- Carries the rotor and the fan of a 0.25 kW motor and drives a gearbox: 1.74 Nm at 1,375 rpm, in both directions.
- Datum: the motor's flange face; z towards the fan.
- Output end to IEC 71: 14 x 30 mm, from z = 0 to -30, with a 5 mm key. It slides into a sleeve that has its own bearings, so it passes on torque only.
- Ball bearings: 15 x 35 x 11 mm, at z = 9 to 20 and z = 149 to 160.
- Lip seals for 15 mm, at z = -2 to 5 and z = 163 to 170.
- Rotor core: 20 mm bore, at z = 58 to 118. The air gap round it is only 0.3 mm.
- Fan: nylon hub with a flat in its 14 mm bore, at z = 174 to 192.
- 10,000 motors a year, one shaft in each.

The rotor runs 0.3 mm from the stator, so its seat and both bearing journals have to be true to each other. All three are ground, and centre holes in both ends carry the shaft for it.

The shaft is turned from C45, which needs no hardening here. At the output keyway 11 mm of the 14 mm is left, and 1.74 Nm makes about 7 MPa of shear.

The core's seat is 20.045 mm, a press fit in the 20 mm bore. The core goes on from the output end, over smaller diameters, and stops at a 22 mm collar. Between seat and bearings the shaft is 19 mm, which forms the shoulders for both bearings.

At the fan end a flat, 6 mm from the axis, turns the hub in either direction. A circlip groove at z = 192 keeps the fan on. The 5 mm keyway at the output is 20 mm long and has round ends, so the key can't slide out along the shaft.

The model, in FreeCAD:

```python
"""Motor shaft."""

import FreeCAD as App
import Part
from FreeCAD import Vector

R15 = (15 + 0.01) / 2  # bearing journals, m5
B6202 = (15, 35, 11)
SHAFT_71 = (14, 30, 5, 3, 2.3)
CLIP_14 = (13.4, 1, 1.1)
CORE_FROM = 58
CORE_LONG = 60
ROTOR_SEAT = 20
DRIVE_BEARING = 9
FAN_BEARING = 149
FAN_AT = 174
FAN_HUB = 18
SHAFT_END = 196


def rod(*profile):
    """All between the axis and an open (r, z) profile."""
    points = [(0, profile[0][1]), *profile, (0, profile[-1][1])]
    wire = Part.makePolygon([Vector(r, 0, z) for r, z in points + points[:1]])
    solid = Part.Face(wire).revolve(Vector(0, 0, 0), Vector(0, 0, 1), 360)
    if solid.Volume < 0:
        solid.reverse()
    return solid


def ring(inner, outer, z, long):
    base = Vector(0, 0, z)
    return Part.makeCylinder(outer / 2, long, base).cut(Part.makeCylinder(inner / 2, long, base))


def centre_hole(z, way):
    """For the lathe's and the grinder's centre"""
    return Part.makeCone(2, 0, 3.5, Vector(0, 0, z), Vector(0, 0, way))


def key_seat(floor, z, wide, long):
    """A round-ended keyway on +x."""
    r = wide / 2
    low, high = z - long / 2 + r, z + long / 2 - r
    a, b = Vector(floor, r, low), Vector(floor, r, high)
    c, d = Vector(floor, -r, high), Vector(floor, -r, low)
    outline = Part.Wire([
        Part.LineSegment(a, b).toShape(),
        Part.Arc(b, Vector(floor, 0, high + r), c).toShape(),
        Part.LineSegment(c, d).toShape(),
        Part.Arc(d, Vector(floor, 0, low - r), a).toShape(),
    ])
    return Part.Face(outline).extrude(Vector(wide, 0, 0))


END_R, CORE_R = SHAFT_71[0] / 2, (ROTOR_SEAT + 0.045) / 2
MOTOR_SHAFT_PROFILE = [(END_R - 0.5, -SHAFT_71[1]), (END_R, 0.5 - SHAFT_71[1]), (END_R, -1), (R15, 0), (R15, DRIVE_BEARING + B6202[2]), (9.5, DRIVE_BEARING + B6202[2]),
                       (9.5, CORE_FROM - 2), (CORE_R, CORE_FROM), (CORE_R, CORE_FROM + CORE_LONG), (11, CORE_FROM + CORE_LONG), (11, CORE_FROM + CORE_LONG + 4),
                       (9.5, CORE_FROM + CORE_LONG + 8), (9.5, FAN_BEARING), (R15, FAN_BEARING), (R15, FAN_AT), (END_R, FAN_AT), (END_R, SHAFT_END - 0.5), (END_R - 0.5, SHAFT_END)]
MOTOR_KEY = (SHAFT_71[0] / 2 - SHAFT_71[3], -SHAFT_71[1] / 2, SHAFT_71[2], 20)
FAN_FLAT = 6

shaft = rod(*MOTOR_SHAFT_PROFILE)
for tool in (key_seat(*MOTOR_KEY), ring(CLIP_14[0], 20, FAN_AT + FAN_HUB, CLIP_14[2]), centre_hole(-SHAFT_71[1], 1), centre_hole(SHAFT_END, -1)):
    shaft = shaft.cut(tool)
shaft = shaft.cut(Part.makeBox(5, 20, 30, Vector(FAN_FLAT, -10, FAN_AT)))

result = shaft.removeSplitter()
Part.show(result)
```
